On each rotor of a toy quadcopter, a spacer fills the bare length of motor shaft under the propeller, turns with it and keeps the shaft from sinking into the motor. The shaft is 0.8 mm thick. Measured up from the top of the motor can, the bearing's nose, 2.2 mm across, ends at 0.2 mm, and the propeller's hub, 3.4 mm across, begins at 3.7 mm. Two fixed hooks stand round the shaft at a radius of 2.7 mm. The rotor turns at 36,000 rpm, and the spacer must not rub in normal running. It is pushed on by hand press and must come off again for repair. At four to an aircraft, 800,000 are needed a year.

The space between bearing and hub is 3.5 mm. A height of 3.2 mm, set against the hub, leaves 0.3 mm over the bearing's nose: free in running, yet a stop if the shaft is pushed down. Acetal suits that brief rubbing, since it slides well on steel when dry, and it moulds cleanly at this size.

The outside is 3 mm across. It covers the bearing's nose and clears the hooks by 1.2 mm.

A bore tight over its whole length would be hard to push on and to pull off. So only the last 1 mm grips, with a land of 0.76 mm on the 0.8 mm shaft. The rest is a guide of 0.82 mm with a lead-in, which sets the spacer straight before the land bites. The core pin forms all three steps from one end.

The part in build123d (millimetres):

```python
"""Propeller spacer. z = 0 is its lower end, 0.5 mm above the top of the motor can.

SPACER_FROM and HUB_FROM are heights above the axle of the aircraft's cage, which lies 6.8 mm below the can's top.
"""

from build123d import *

UP = (Align.CENTER, Align.CENTER, Align.MIN)
SPACER_SEAT, SHAFT_LAND, SHAFT_GUIDE = 0.76, 1, 0.82
SPACER_D, SPACER_FROM, HUB_FROM = 3, 7.3, 10.5


def half_section(points):
    """A closed (radius, height) outline, ready to be revolved about z."""
    with BuildSketch(Plane.XZ) as section:
        Polygon(*points, align=None)
    return section.sketch


def shaft_bore(seat_d, depth):
    """Lead-in, guide and, at the far end, the land that grips."""
    guide, seat, land = SHAFT_GUIDE / 2, seat_d / 2, depth - SHAFT_LAND
    return half_section([(0, 0), (guide + 0.2, 0), (guide, 0.3), (guide, land - 0.2), (seat, land), (seat, depth), (0, depth)])


with BuildPart() as spacer:
    Cylinder(SPACER_D / 2, HUB_FROM - SPACER_FROM, align=UP)
    revolve(shaft_bore(SPACER_SEAT, HUB_FROM - SPACER_FROM), Axis.Z, mode=Mode.SUBTRACT)

result = spacer.part
```
